The backpack of our walking toy robot needs a lid. It closes the top over the battery leads and holds down a small stop that keeps the battery holder in place. It stays on when cells are changed, but a child should be able to pull it off by hand.

Take the backpack's middle plane as datum. The side walls are 3 mm thick and centred 19.9 mm to each side. Each has a tab on top, 10.08 mm long and 2.5 mm high, at mid-depth, with small ledges at its foot for the lid to rest on. The space from the torso's back to the rear panel is 20.3 mm deep. The legs swing 26.5 mm from the middle plane.

Shaking the robot pushes the stop up with a few newtons. No glue may be used. 10,000 a year, indoors.

Two tabs and a flat seat call for a flat plate with two slots. I cut it by laser from 3 mm birch plywood, so that the 2.5 mm tabs end 0.5 mm below its top.

The slots are 10 mm long, 0.08 mm less than the tabs, and this squeeze alone holds the lid down. Across the wall's thickness they are 3.1 mm, so they don't bind there. Whether the grip resists hard shaking is to be tested.

The lid is 20 mm deep, which leaves 0.3 mm in the space between torso and rear panel. At 47.6 mm wide it overhangs each side wall by 2.4 mm. That gives fingernails an edge to pull on, leaves 2.35 mm of wood outside each slot, and stays 2.7 mm clear of the legs' planes. The corners are rounded to 2 mm.

The model, in FreeCAD:

```python
"""Pack lid."""

import FreeCAD as App
import Part
from FreeCAD import Vector

T = 3  # birch plywood, sanded to within 0.05; each batch is gauged and T set to it, so that slots and stacks follow the sheet
SLOT = T + 0.1  # across a tab's thickness, which needn't grip
END_PLAY = 0.3  # beside a face that rubs
PACK_W = 42.8
PACK_D = 20.3
PACK_WALL_Y = (PACK_W - T) / 2
PACK_TAB = 10
LID_W = 47.6
LID_R = 2

lid_d = PACK_D - END_PLAY
lid = Part.makeBox(lid_d, LID_W, T, Vector(-lid_d / 2, -LID_W / 2, -T / 2))
lid = lid.makeFillet(LID_R, [e for e in lid.Edges if e.BoundBox.ZLength > T / 2])
for y in (-PACK_WALL_Y, PACK_WALL_Y):
    lid = lid.cut(Part.makeBox(PACK_TAB, SLOT, 2 * T, Vector(-PACK_TAB / 2, y - SLOT / 2, -T)))

result = lid
Part.show(result)
```
